Plate closing the lower housing (IP65) of a solar-cleaning robot; it carries wheels and drives. Datum: centre line at module-frame height (x,y in mm).

1. Cover rim: 452 wide, y -38 to 336, shoulders at 104, neck 372 narrowing to 203. M4 posts (±84,297), (±126,180), (±186,-8), (0,-8).
2. Axle housings (±160,60): 42 spigot with O-ring, four M5 on 56 circle.
3. Ribs: M6 at x ±59, y 60/110/160/210; 5 mm dowels (59,85), (59,185).
4. Brush bearing, x 0, adjustable y 61-81: two M6, 53 apart; 21 mm rotating seal; sealed slide outside. Jack: M4 (±12,34.5).
5. Hook: blind self-clinching nuts M6 (±17,-17), hole 8.7. Latch (51,-10): 12 mm nose, four M5 on 27 circle.
6. Motor: M5 (±40,280.1), (0,219.1). Chain guides: M6 (±80.6,208.2).
7. Gland 40 (78,264); sensors 12 (±88,-12); terminals M4 (84,62), (84,138).
8. Load: 930 N square to plate at (160,-15). In a storm: hook 530 N toward -y, 120 behind the plate's inner face; latch 320 N along x, 91 behind it.
9. 500 yearly.

Nearly everything at this end bolts to one flat piece, so I laser-cut it from 6 mm 6061-T6 and then mill, drill and tap it. Six millimetres gives the M4 to M6 threads at least a diameter of depth.

The outline lies 6 mm inside the cover's rim, so the cover passes round it, and its flat border carries a foam seal. Three upright slots give the brush its 20 mm of height. The outer two, 6.4 wide, guide its bolts and stop them at both ends; the middle one, 24 wide, clears the rotating seal. A groove 2 mm deep runs round all three for a 2.5 mm O-ring under the slide.

The axle bores have a 30 degree lead-in, so the spigots' O-rings aren't cut. Screws, studs, sensors and the latch's flange are set with thread-locking sealant, because their holes go right through the plate.

The 930 N acts 75 mm below the nearer rib's lowest screw and 101 mm outside it, a lever of 126 mm, which makes 117 N m there. In a storm the hook's 530 N x 120 mm makes 64 N m below the slots, and the latch's 320 N x 91 mm makes 29 N m. The local peaks at the rib screw and below the slots are to be measured on a loaded plate. The plate is anodised.

CAD program (CadQuery, mm):

```python
"""Lower plate."""

import math
import cadquery as cq

sin, cos, tan = (lambda a: math.sin(math.radians(a))), (lambda a: math.cos(math.radians(a))), (lambda a: math.tan(math.radians(a)))
RIB_ROW, RIB_SCREWS, RIB_DOWELS = 59, (60, 110, 160, 210), (85, 185)  # x, and each y; only the right rib is dowelled
DOWEL_D = 5
PLATE_T = 6
PLATE_INSET = 6
COVER_HALF, COVER_BOTTOM, COVER_SHOULDER, COVER_NECK, COVER_TOP, COVER_SLANT = 226, -38, 104, 186, 336, 20
BAND_CORNERS = (18, 12)
COVER_SCREWS = [(s * x, y) for x, y in ((84, 297), (126, 180), (186, -8)) for s in (-1, 1)] + [(0, -8)]  # close to the cover's walls, which press it on the foam seal
ENTRY_AT = (78, 264)
ENTRY_D = 40
SENSOR_Y, SENSOR_GLAND = -12, 16
SENSORS = [(-88, SENSOR_Y), (88, SENSOR_Y)]  # skew sensors in the lower plate, glands for the row-end sensors in the upper
ANTENNA_AT = (26, 308)
SPLITTER_AT = (84, 100)
SPLITTER_HOLES = 76
HOOK_SCREWS = [(-17, -17), (17, -17)]
CLINCH_HOLE = 8.7
LATCH_X = 51
LATCH_Y = -10
BARREL_PCD = 27
BARREL_HOLES = [(x * BARREL_PCD / math.sqrt(8), y * BARREL_PCD / math.sqrt(8)) for x in (-1, 1) for y in (-1, 1)]
WHEEL_X = 160
WHEEL_D = 120
AXLE_Y = WHEEL_D / 2
HOUSING_SPIGOT = 42
HOUSING_PCD = 56
BORE_LEAD_IN = (1.2, 30)
HOUSING_HOLES = [(x * HOUSING_PCD / math.sqrt(8), y * HOUSING_PCD / math.sqrt(8)) for x in (-1, 1) for y in (-1, 1)]
ARM_SCREWS = [(203, -6), (203, 6)]
CHAIN_PITCH = 8
CHAIN_LINKS = 126
CHAIN_H = 7.1
SPROCKET_TEETH = 21
SPROCKET_R = CHAIN_PITCH / 2 / math.sin(math.pi / SPROCKET_TEETH)
SHOE_D = 30
SHOE_R = math.hypot((SHOE_D + CHAIN_H) / 2 + 0.05, CHAIN_PITCH / 2)  # to the chain's pins
LOW_SLOPE, HIGH_SLOPE = 46, 62  # a shoe bends each slanted run, so that the chain wraps 124 degrees of the motor's sprocket
KINK, KINK_R = HIGH_SLOPE - LOW_SLOPE, SPROCKET_R + SHOE_R
CHAIN_SIDE = (CHAIN_LINKS - SPROCKET_TEETH * (1 + KINK / 180)) * CHAIN_PITCH / 2 - WHEEL_X - SHOE_R * math.radians(KINK)
LOW_RUN = (WHEEL_X - KINK_R * (sin(HIGH_SLOPE) - sin(LOW_SLOPE)) - CHAIN_SIDE * cos(HIGH_SLOPE)) / (cos(LOW_SLOPE) - cos(HIGH_SLOPE))
HIGH_RUN = CHAIN_SIDE - LOW_RUN
SHOE_X, SHOE_Y = WHEEL_X - LOW_RUN * cos(LOW_SLOPE) + KINK_R * sin(LOW_SLOPE), AXLE_Y + LOW_RUN * sin(LOW_SLOPE) + KINK_R * cos(LOW_SLOPE)
SHOES = [(SHOE_X, SHOE_Y), (-SHOE_X, SHOE_Y)]
MOTOR_Y = SHOE_Y + HIGH_RUN * sin(HIGH_SLOPE) - KINK_R * cos(HIGH_SLOPE)
MOTOR_POSTS = [(-40, 18), (40, 18), (0, -43)]
BRUSH_Y = 78
BRUSH_SET = (-17, 3)  # the tips stand 4 to 24 below the wheels' plane
UNIT_BOLTS = 53
V_RING = (21, 5.5, 6.8)
JACK_Y = 34.5
JACK_HOLES = 24
SLOT_LOOP = (72, 54, 10)
SLOT_GROOVE = (3.4, 2)
SLOT_Y = BRUSH_Y + sum(BRUSH_SET) / 2
BOARD_Y = 95
TRAY_POSTS = [(x, y) for x in (-84, 84) for y in (-40, 40)]


def housing_outline(inset, corner, hollow, drop=0):
    """The housing's outline, so far inside the cover's rim, with the radii of its corners and of the hollows at its shoulders."""
    slant = lambda y: COVER_NECK - (y - COVER_SHOULDER) * tan(COVER_SLANT) - inset / cos(COVER_SLANT)
    shoulder, top = COVER_SHOULDER - inset, COVER_TOP - inset - drop
    half = [(COVER_HALF - inset, COVER_BOTTOM + inset), (COVER_HALF - inset, shoulder), (slant(shoulder), shoulder), (slant(top), top)]
    in_hollow = lambda e: abs(abs(e.Center().x) - slant(shoulder)) < 0.01
    return (
        cq.Workplane("XY")
        .polyline(half + [(-x, y) for x, y in half[::-1]])
        .close()
        .extrude(PLATE_T)
        .edges("|Z")
        .filter(lambda e: not in_hollow(e))
        .fillet(corner)
        .edges("|Z")
        .filter(in_hollow)
        .fillet(hollow)
    )


def plate_outline(inset=0):
    inset += PLATE_INSET
    return housing_outline(inset, BAND_CORNERS[0] - inset, BAND_CORNERS[1] + inset)


AXLE_CENTRES = [(-WHEEL_X, AXLE_Y), (WHEEL_X, AXLE_Y)]
RIB_HOLES = [(s * RIB_ROW, y) for s in (-1, 1) for y in RIB_SCREWS]
JACK_SCREWS = [(s * JACK_HOLES / 2, JACK_Y) for s in (-1, 1)]


def plate_holes(upper):
    """The end plate's round holes: how each is made, its diameter and its places."""
    latch = -LATCH_X if upper else LATCH_X
    holes = [("bored", HOUSING_SPIGOT, AXLE_CENTRES), ("drilled", 5.5, [(x + u, y + v) for x, y in AXLE_CENTRES for u, v in HOUSING_HOLES]),
             ("drilled", 6.6, RIB_HOLES), ("reamed", DOWEL_D, [(RIB_ROW, y) for y in RIB_DOWELS]), ("drilled", CLINCH_HOLE, HOOK_SCREWS),
             ("drilled", 12.5, [(latch, LATCH_Y)]), ("drilled", 5.5, [(latch + u, LATCH_Y + v) for u, v in BARREL_HOLES]),
             ("tapped", 5, [(x, MOTOR_Y + y) for x, y in MOTOR_POSTS]), ("tapped", 6, SHOES), ("cut", ENTRY_D + 0.3, [ENTRY_AT])]
    if upper:
        holes += [("tapped", SENSOR_GLAND, SENSORS), ("drilled", 6.4, [ANTENNA_AT])]
        fittings = [(x, BOARD_Y + y) for x, y in TRAY_POSTS] + [(s * x, SENSOR_Y + y) for s in (-1, 1) for x, y in ARM_SCREWS]
    else:
        holes += [("cut", 12.3, SENSORS)]
        fittings = [(SPLITTER_AT[0], SPLITTER_AT[1] + s * SPLITTER_HOLES / 2) for s in (-1, 1)]
    return holes + [("tapped", 4, COVER_SCREWS + JACK_SCREWS + fittings)]


PLATE_SLOTS = [(-UNIT_BOLTS / 2, 6.4), (0, V_RING[0] + 3), (UNIT_BOLTS / 2, 6.4)]  # x and width; the outer two guide and stop the brush slide


def slot_loop(grown=0):
    """The line of the O-ring between plate and slide, about the slots' middle."""
    wide, high, corner = SLOT_LOOP
    return (
        cq.Workplane("XY", origin=(0, SLOT_Y, PLATE_T))
        .rect(wide - 2 * corner, high - 2 * corner)
        .offset2D(corner + grown)
    )


upper = False

plate = plate_outline()
for _, d, places in plate_holes(upper):
    plate = plate.faces(">Z").workplane(origin=(0, 0, 0)).pushPoints(places).hole(d)
for x, width in PLATE_SLOTS:
    plate = (
        plate.faces(">Z")
        .workplane(origin=(x, SLOT_Y, 0))
        .slot2D(BRUSH_SET[1] - BRUSH_SET[0] + width, width, 90)
        .cutThruAll()
    )

groove = (
    slot_loop(SLOT_GROOVE[0] / 2)
    .extrude(-SLOT_GROOVE[1])
    .cut(slot_loop(-SLOT_GROOVE[0] / 2).extrude(-SLOT_GROOVE[1]))
)
plate = plate.cut(groove)

deep, angle = BORE_LEAD_IN
lead_in = cq.Solid.makeCone(HOUSING_SPIGOT / 2 + deep * tan(angle), HOUSING_SPIGOT / 2, deep)
for x, y in AXLE_CENTRES:
    plate = plate.cut(cq.Workplane(obj=lead_in).translate((x, y, 0)))

result = plate
```
